Everything in a soldering head is built on this plate, which then goes onto a moving carriage; 400 a year. From the centre of the carriage's pattern (M4 at (±43, ±44), 4 mm dowels at (-8, ±44)), the front carries a 12 mm guide rail at x = 7 with M3 screws every 25 mm from z = -22 to 128, an M5 belt idler at (-21, -6), a home sensor at (37, 84.5) on M3 screws 20 mm apart across, and an upper stop at z = 148 on M3 screws at x = ±6. A 56.4 mm square motor at (-21, 184) must pass through it and shift 2 mm up or down on a mount with M4 screws at x = 17, z = 166 and 202; a foot bracket fixes at (±20, -44), and a cover 102 mm wide inside (M3 at z = -34 and 35) and feeder arms (M4 at z = 114 and 146) screw to the side edges. On the back, the cable chain's bracket takes M4 screws at (±20, 133), and the leads to the front pass through a 14 mm hole at (38, 185). The vertical drive pushes with up to 110 N.

One flat face has to align rail, idler, motor and sensor, so I mill the plate from 6061-T6 and leave it bare. It is 102 mm wide to fill the cover, 260 mm high and 10 mm thick. That thickness leaves 3 mm of metal on each side of the M4 threads in its edges.

The motor passes through an open corner notch about 60 x 58 mm, which keeps 1.8 mm clear at the lowest setting. Letting the motor through brings its pulley close to its own bearing. The mount's screws run in vertical slots 8.5 mm long, which give the 2 mm either way.

The carriage dowels enter one round hole and one slot, so small pitch errors do not jam them. Carriage screws are sunk from the front, and the foot bracket's from the back, where the carriage must seat flat.

The part in CadQuery (millimetres):

```python
"""Backplate. The centre of the carriage's pattern lies at x = 0, z = 510; y = 0 is the front face, and the carriage seats at y = 10."""

import cadquery as cq

LEFT, RIGHT = -1, 1
SIDES = (LEFT, RIGHT)


def pair(half, middle=0):
    return (middle - half, middle + half)


def row(count, pitch, middle=0):
    return tuple(middle + (k - (count - 1) / 2) * pitch for k in range(count))


CLEAR = {3: 3.4, 4: 4.5, 5: 5.5, 6: 6.6, 8: 9}
COUNTERBORE = {3: 6.5, 4: 8, 5: 10, 6: 11}
SINK = {3: 3.5, 4: 4.5, 5: 5.5, 6: 7}
HEAD_DOWEL = (4, 12)
DOWEL_FIT, DOWEL_SLIDE = 0.02, 2  # the second dowel of a pair stands in a slot that is so much longer
GT2 = dict(centres=190)
SENSOR_HOLES = pair(10)
FLAG_REACH = 13
BEAM_Z = 510
HEAD_BOLTS = [(x, z) for x in pair(43) for z in pair(44)]
HEAD_DOWELS = [(-8, z) for z in pair(44)]
HEAD_HALF = 51
PLATE_T = 10
PLATE_TOP = 720
COVER_BOTTOM = 460
COVER_SCREW_Z = (476, 545)
SHELF_SCREWS = [(x, 643) for x in pair(20)]
Z_BELT_X = -21
Z_MOTOR_Z = 694
Z_RAIL_X = 7
Z_RAIL_Z = 563
Z_MOUNT_SCREWS = [(38, z) for z in pair(18)]
Z_TAKE_UP = 4
Z_RAIL_SCREWS = row(7, 25, Z_RAIL_Z)
Z_HOME = 612
Z_STOP_Z = 658
Z_STOP_SCREWS = [(x, 0) for x in pair(6)]
Z_FLAG_AT, SENSOR_DUCT = (24, -17.5), (38, 695)
Z_SENSOR_AT = (Z_FLAG_AT[0] + FLAG_REACH, Z_HOME + Z_FLAG_AT[1])
FOOT_Z = 466
FOOT_SCREWS = pair(20)
WING_Z = 640
WING_SCREWS = pair(16)


def free(dowel):
    return round(dowel[0] + DOWEL_FIT, 2)


def about(centre, points):
    return [(centre[0] + u, centre[1] + v) for u, v in points]


face = cq.Workplane("XZ")
back = cq.Workplane("ZX", origin=(0, PLATE_T, 0))

plate = cq.Workplane("XY", origin=(0, 0, COVER_BOTTOM)).box(
    2 * HEAD_HALF, PLATE_T, PLATE_TOP - COVER_BOTTOM, centered=(True, False, False)
)

# the motor reaches through, so that its pulley runs close to its bearing
motor_pocket = (
    cq.Workplane("XZ")
    .center(Z_BELT_X - 10, Z_MOTOR_Z + 8)
    .rect(80, 80)
    .extrude(-PLATE_T)
    .edges("|Y")
    .fillet(5.5)
)
plate = plate.cut(motor_pocket)

head_dowels = about((0, BEAM_Z), HEAD_DOWELS)
rail_screws = [(Z_RAIL_X, z) for z in Z_RAIL_SCREWS]
sensor_screws = about(Z_SENSOR_AT, [(x, 0) for x in SENSOR_HOLES])

plate = (
    plate.copyWorkplane(face)
    .pushPoints(about((Z_BELT_X, Z_MOTOR_Z), Z_MOUNT_SCREWS))
    .slot2D(CLEAR[4] + Z_TAKE_UP, CLEAR[4], 90)
    .cutBlind(-PLATE_T)
    .pushPoints(about((0, BEAM_Z), HEAD_BOLTS))
    .cboreHole(CLEAR[4], COUNTERBORE[4], SINK[4])
    .pushPoints(head_dowels[:1])
    .hole(free(HEAD_DOWEL))
    .pushPoints(head_dowels[1:])
    .slot2D(HEAD_DOWEL[0] + DOWEL_SLIDE, free(HEAD_DOWEL), 90)
    .cutBlind(-PLATE_T)
)

plate = (
    plate.copyWorkplane(back)
    .pushPoints([(FOOT_Z, x) for x in FOOT_SCREWS])
    .cboreHole(CLEAR[4], COUNTERBORE[4], SINK[4])
)

plate = (
    plate.copyWorkplane(face)
    .pushPoints(rail_screws + sensor_screws)
    .hole(3)
    .pushPoints(about((0, Z_STOP_Z), Z_STOP_SCREWS))
    .hole(3)
    .pushPoints([(Z_BELT_X, Z_MOTOR_Z - GT2["centres"])])
    .hole(5)
    .pushPoints(SHELF_SCREWS)
    .hole(4)
    .pushPoints([SENSOR_DUCT])
    .hole(14)
)

for side in SIDES:
    plate = (
        plate.copyWorkplane(cq.Workplane("YZ", origin=(side * HEAD_HALF, 0, 0)))
        .pushPoints([(PLATE_T / 2, z) for z in COVER_SCREW_Z])
        .circle(3 / 2)
        .cutBlind(-side * 7)
        .pushPoints([(PLATE_T / 2, WING_Z + z) for z in WING_SCREWS])
        .circle(4 / 2)
        .cutBlind(-side * 10)
    )

result = plate
```
